A treestand's platform sticks out behind its ladder, and a diagonal strut on each side holds it up. The strut's two 1/4 in bolts are 889 mm apart, on a line that rises at 46 degrees. The lower bolt goes through the ladder rail, with the strut against the rail's outer face; the upper one goes through the platform's side tube, with the strut against its inner face. These two faces lie in one vertical plane. The underside of the steel mesh floor is 14 mm above the upper bolt's axis, and the strut must not touch it. With the hunter at the platform's rear edge, each strut is pressed with about 1.3 kN. We need 20,000 a year, cheap and fit for the weather.

Since both seats lie in one plane, a straight tube with its ends pressed flat can be bolted on directly, with no brackets. I use 19 mm round S355 tube with a 1.2 mm wall. As a plain pin-ended tube it buckles at 7.0 kN (π² x 210,000 x 2,670 / 889²). The flat ends lower that, but the load is only 1.3 kN.

Each flat is 2.4 mm thick, about 29 mm wide and 55 mm long, then tapers back to round. The 7 mm holes are 9 mm from the ends. With square corners the upper end would stand 2.6 mm into the floor, so 6 mm is cropped off every corner, which leaves 1.6 mm of clearance. Pressing shuts the tube, so it has a 3 mm vent for coating. The bolts fit either way up, but the vent is near one end only, 93 mm from it. That end goes on the ladder, so that rain can't fill the tube.

The part in FreeCAD (millimetres):

```python
"""Brace."""

import FreeCAD as App
import Part
from FreeCAD import Vector
from math import cos, pi, radians, sin

X = Vector(1, 0, 0)


def rising(angle):
    """The direction toward the tree, so many degrees above level."""
    return Vector(0, cos(radians(angle)), sin(radians(angle)))


SLEEVE = 29
LARGE = 25
MEDIUM = 22
ROUND_WALL = 1.2
BRACE_D = 19
HOLE = 7  # clearance for 1/4 in bolts and pins
VENT = 3  # in each tube that is shut at both ends
LEAN, HALF, PITCH, FIRST_RUNG, RUNGS, SECTIONS = 12, 205, 420, 145, 3, 4
SECTION = RUNGS * PITCH
CLIMB = rising(90 - LEAN)
BRACE_S, FLARE_S = 4530, SECTIONS * SECTION  # sizes named _S run up the ladder from its feet
DECK_S = FLARE_S + FIRST_RUNG  # the platform is the thirteenth step


def ladder(s, x=0):
    """The point so far up the ladder."""
    return Vector(x, 0, LARGE / 2 * sin(radians(LEAN))) + CLIMB * s


DECK = ladder(DECK_S)  # sizes of the top count from here, the middle between the platform's front bolts
DECK_X = HALF + (LARGE + MEDIUM) / 2
BRACE_TOP = Vector(0, 483, -3)
BRACE_FOOT = ladder(BRACE_S, HALF + LARGE / 2 + ROUND_WALL)  # outside the ladder rail; the top end lies inside the platform frame
BRACE_RUN = DECK + BRACE_TOP + X * (DECK_X - MEDIUM / 2 - ROUND_WALL) - BRACE_FOOT
BRACE_EYE, BRACE_FLAT, BRACE_TAPER, BRACE_W = 9, 55, 1.2 * BRACE_D, pi * (BRACE_D - ROUND_WALL) / 2 + ROUND_WALL
BRACE_CROP = 6  # off each corner of the flats, so that they pass under the mesh wherever its strands lie
BRACE_L = BRACE_RUN.Length + 2 * BRACE_EYE
BRACE_HOLES, BRACE_VENT = [(0, z) for z in (BRACE_EYE, BRACE_L - BRACE_EYE)], (0, BRACE_FLAT + 2 * BRACE_D)

outline = [
    (-BRACE_W / 2 + BRACE_CROP, 0),
    (BRACE_W / 2 - BRACE_CROP, 0),
    (BRACE_W / 2, BRACE_CROP),
    (BRACE_W / 2, BRACE_FLAT),
    (-BRACE_W / 2, BRACE_FLAT),
    (-BRACE_W / 2, BRACE_CROP),
]
points = [Vector(-ROUND_WALL, y, z) for y, z in outline]
flat = Part.Face(Part.makePolygon(points + points[:1])).extrude(X * (2 * ROUND_WALL))

tube_start = Vector(0, 0, BRACE_FLAT + BRACE_TAPER)
taper = Part.makeLoft(
    [
        Part.makePlane(2 * ROUND_WALL, BRACE_W, Vector(-ROUND_WALL, -BRACE_W / 2, BRACE_FLAT)).OuterWire,
        Part.Wire(Part.makeCircle(BRACE_D / 2, tube_start)),
    ],
    True,
)

tube_length = BRACE_L - 2 * tube_start.z
tube = Part.makeCylinder(BRACE_D / 2, tube_length, tube_start).cut(
    Part.makeCylinder(BRACE_D / 2 - ROUND_WALL, tube_length, tube_start)
)

# Bolt holes through both walls
holes = [Part.makeCylinder(HOLE / 2, 2 * SLEEVE, Vector(-SLEEVE, y, z), X) for y, z in BRACE_HOLES]

# A small hole through one wall
vent = Part.makeCylinder(VENT / 2, SLEEVE, Vector(0, *BRACE_VENT), -X)

end = flat.fuse(taper)
brace = end.multiFuse([tube, end.mirror(Vector(0, 0, BRACE_L / 2), Vector(0, 0, 1))])
brace = brace.cut(holes + [vent])

result = brace
Part.show(result)
```
